Job: close the front of a 16,000 rpm grinding spindle, clamp its front bearings and blow abrasive dust away from them.

From the housing's front face (y 0, toward the tool):
- Bearing bore 42 mm; the last outer ring, 42/37.5 mm, ends at y -3.96 and must be clamped. The spacer behind it is ground to the measured parts to hold that place. The inner ring turns.
- M3 threads at radius 26 on the diagonals.
- Sealing air, up to 1.5 bar at the supply, arrives from four 3.2 mm holes at radius 26 on the axes.
- A steel ring turns inside: 32 mm across up to y 2, then 40 mm. A groove in its rear face, from 32 to 36.8 mm, runs from y 2 to y 4.
- No rubbing contact with that ring.
- The bracket in front leaves a recess 60.3 mm across and 10.3 mm deep.

Dust is kept out by gaps and moving air, since nothing may rub. The cap is turned from 6061, milled and anodised.

A 41.96 mm spigot, 4 mm long, enters the bearing bore and presses on the outer ring alone. It has 0.04 mm of nip, so it meets the ring before the flange meets the housing. Its end is relieved to 37.5 mm for 0.7 mm, clear of the turning inner ring. An O-ring groove seals it.

Inside, the cap follows the turning ring with 0.3 mm of gap, except at the air groove. A finger, 32.6 to 36.2 mm across, reaches into the ring's groove, so dust would have to turn back twice.

Air enters by four 3 mm holes, each with an O-ring seat. It spreads in a groove 3 mm wide round the ring. Four bays, 20 mm across, link holes and groove; a T-cutter of that size passes through the 40.6 mm mouth, and reaches the bays if its neck is under 5.8 mm across. They leave 2.6 mm of wall in the 60 mm flange. The screw heads are sunk 4.2 mm, below the front face.

CAD program (CadQuery, mm):

```python
"""Front cap. Its origin is the middle of the spigot's end, so the housing's front face lies at y 4.
Names that end in _Y are stations along the whole spindle, where that face is at 116."""

import cadquery as cq

EDGE = 0.3  # broken edges
LEAD = 0.5  # lead-in of seats and spigots
CLEARANCE = {2: 2.2, 3: 3.4, 4: 4.5, 5: 5.5, 6: 6.6}
COUNTERBORE = {3: 6, 5: 9, 6: 11}
HOUSING_Y = 34
HOUSING_L = 82
BRACKET_Y = HOUSING_Y + HOUSING_L
FRONT_D = 42
FRONT_W = 9
FRONT_OUTER_LAND = 37.5
SLIP = 0.04  # play of spigots and spacers
SPACER_L = 4
BULKHEAD_Y = 87.5
BULKHEAD_L = 2.5
BEARING_1_Y = BULKHEAD_Y + BULKHEAD_L
SPACER_Y = BEARING_1_Y + FRONT_W
BEARING_2_Y = SPACER_Y + SPACER_L
CAP_Y = BEARING_2_Y + FRONT_W
SEAL_GAP = 0.3
RING_LIP_Y = 118
RING_GROOVE_Y = 120
RING_HUB_D = 32
RING_LIP_BORE = 36.8
RING_D = 40
CAP_D, CAP_FLANGE_L, CAP_RELIEF = 60, 10, 0.7
CAP_END_Y = BRACKET_Y + CAP_FLANGE_L
CAP_BORE, CAP_FINGER_D, CAP_MOUTH_D = RING_HUB_D + 2 * SEAL_GAP, RING_LIP_BORE - 2 * SEAL_GAP, RING_D + 2 * SEAL_GAP
CAP_FINGER_Y = RING_GROOVE_Y - SEAL_GAP
CAP_SCREW = 3
CAP_SCREW_R = 26
CAP_SCREW_SINK = 4.2
AIR_R = 26
AIR_INLET_D = 3
AIR_INLET_DEPTH = 6
AIR_ANGLES = (0, 90, 180, 270)  # four passages leave about 4 mbar across the seals of the front bearings
AIR_GROOVE_D, AIR_GROOVE_W, AIR_GROOVE_Y, AIR_BAY_D, AIR_BAY_R = 44, 3, 120, 20, 17.4
GLAND_W = 2
GLAND_DEPTH = 1.15
CAP_GLAND_D = FRONT_D - 2 * GLAND_DEPTH
CAP_GLAND_Y = BRACKET_Y - GLAND_W - LEAD
AIR_GLAND_D = 6.1

CAP_GLAND = (FRONT_D, CAP_GLAND_D, CAP_GLAND_Y, GLAND_W)
AIR_GROOVE = (CAP_MOUTH_D, AIR_GROOVE_D, AIR_GROOVE_Y, AIR_GROOVE_W)


def turned(points):
    """Revolves a half section, given as (diameter, station), about the spindle."""
    return (
        cq.Workplane("XY", origin=(0, -CAP_Y, 0))
        .polyline([(d / 2, y) for d, y in points])
        .close()
        .revolve(360, (0, 0, 0), (0, 1, 0))
    )


def turned_groove(groove):
    top, root, y, width = groove
    return turned([(root, y), (top, y), (top, y + width), (root, y + width)])


spigot_d = FRONT_D - SLIP
relief_y = CAP_Y + CAP_RELIEF
cap = turned([
    # outside, from rear to front
    (spigot_d - 2 * EDGE, CAP_Y),
    (spigot_d, CAP_Y + EDGE),
    (spigot_d, BRACKET_Y),
    (CAP_D - 2 * EDGE, BRACKET_Y),
    (CAP_D, BRACKET_Y + EDGE),
    (CAP_D, CAP_END_Y - EDGE),
    (CAP_D - 2 * EDGE, CAP_END_Y),
    # bore, from front to rear
    (CAP_MOUTH_D + 2 * EDGE, CAP_END_Y),
    (CAP_MOUTH_D, CAP_END_Y - EDGE),
    (CAP_MOUTH_D, CAP_FINGER_Y),
    (CAP_BORE + 2 * EDGE, CAP_FINGER_Y),
    (CAP_BORE, CAP_FINGER_Y - EDGE),
    (CAP_BORE, relief_y + EDGE),
    (CAP_BORE + 2 * EDGE, relief_y),
    (FRONT_OUTER_LAND, relief_y),
    (FRONT_OUTER_LAND, CAP_Y + EDGE),
    (FRONT_OUTER_LAND + 2 * EDGE, CAP_Y),
])

lip_room = (CAP_MOUTH_D, CAP_FINGER_D, RING_LIP_Y - SEAL_GAP, RING_GROOVE_Y - RING_LIP_Y)
for groove in (CAP_GLAND, AIR_GROOVE, lip_room):
    cap = cap.cut(turned_groove(groove))

# bays from the air inlets to the ring groove
bays = (
    cq.Workplane("XZ", origin=(0, AIR_GROOVE_Y - CAP_Y, 0))
    .polarArray(AIR_BAY_R, 0, 360, len(AIR_ANGLES))
    .circle(AIR_BAY_D / 2)
    .extrude(-AIR_GROOVE_W)
)
cap = cap.cut(bays)

# cap screws, from the front
cap = (
    cap.copyWorkplane(cq.Workplane("ZX", origin=(0, CAP_END_Y - CAP_Y, 0)))
    .polarArray(CAP_SCREW_R, 45, 360, 4)
    .cboreHole(CLEARANCE[CAP_SCREW], COUNTERBORE[CAP_SCREW], CAP_SCREW_SINK)
)

# air inlets with their glands, from the rear of the flange
cap = (
    cap.copyWorkplane(cq.Workplane("XZ", origin=(0, BRACKET_Y - CAP_Y, 0)))
    .polarArray(AIR_R, 0, 360, len(AIR_ANGLES))
    .cboreHole(AIR_INLET_D, AIR_GLAND_D, GLAND_DEPTH, AIR_INLET_DEPTH)
)

result = cap
```
